The stage of a plate reader is driven by a steel lead screw, 8 mm across and 390 mm long, which is held by its motor at one end only and can whip at the other when the nut is far away. Design the piece that catches this free end. It stands on an 8 mm deck with the screw's axis 33 mm above it, in air at up to 65 °C; the nut's screw heads come no nearer than 23.5 mm to the screw's tip, a moving plate passes 19 mm to one side of the axis, a wall stands 20 mm to the other, and 600 pieces are needed a year.

This piece should touch the screw only when it whips. Its hole is 11 mm, which leaves a straight 8 mm screw 1.5 mm free all round. With the nut near the motor, the screw sags by its own weight of 0.003 N/mm; its thread leaves it about as stiff as a 6 mm rod, so the free end drops by 0.003 × 390⁴ / (8 × 200,000 × 64) = 0.7 mm. In a 9 mm hole, with 0.5 mm all round, it would rub without any whip; in this one it stays 0.8 mm clear. A close bore would act as a third bearing, and would bind unless it stood exactly in line with motor and nut.

Acetal suits a turning steel thread: it slides without grease and does not scrape the flanks. The shape is a plain block, so it is sawn from strip, then drilled and tapped.

The block is 26 mm wide, which leaves 6 mm to the moving plate and 7 mm to the wall. Its 10 mm thickness fits easily into the 23.5 mm between the screw's tip and the nut's screw heads. At 44 mm high it keeps 5.5 mm of material over the hole.

Two M4 threads rise 14 mm into the foot, since threads in acetal need more length than in metal. They have 3 mm of wall at front and back.

CAD program (FreeCAD, mm):

```python
"""Screw steady. Catches the long screw's free end if it whips; it is no bearing."""

import math
import FreeCAD as App
import Part
from FreeCAD import Vector

PITCH = 0.7
DECK_T = 8
GUIDE_H = 13
LINK_H = 14  # from the top of the moving plate up to the screw's axis
GANTRY_T = 6
SCREW_D, SCREW_L = 4, 20
SCREW_X = (-7, 7)

height = GUIDE_H + GANTRY_T + LINK_H
thread_depth = SCREW_L + math.ceil(2 * PITCH) - DECK_T

body = Part.makeBox(26, 10, height + 11, Vector(-13, -5, 0))
holes = [Part.makeCylinder(11 / 2, 10, Vector(0, -5, height), Vector(0, 1, 0))]  # the screw's end sags 0.7
holes += [Part.makeCylinder(SCREW_D / 2, thread_depth, Vector(x, 0, 0)) for x in SCREW_X]

result = body.cut(holes)
Part.show(result)
```
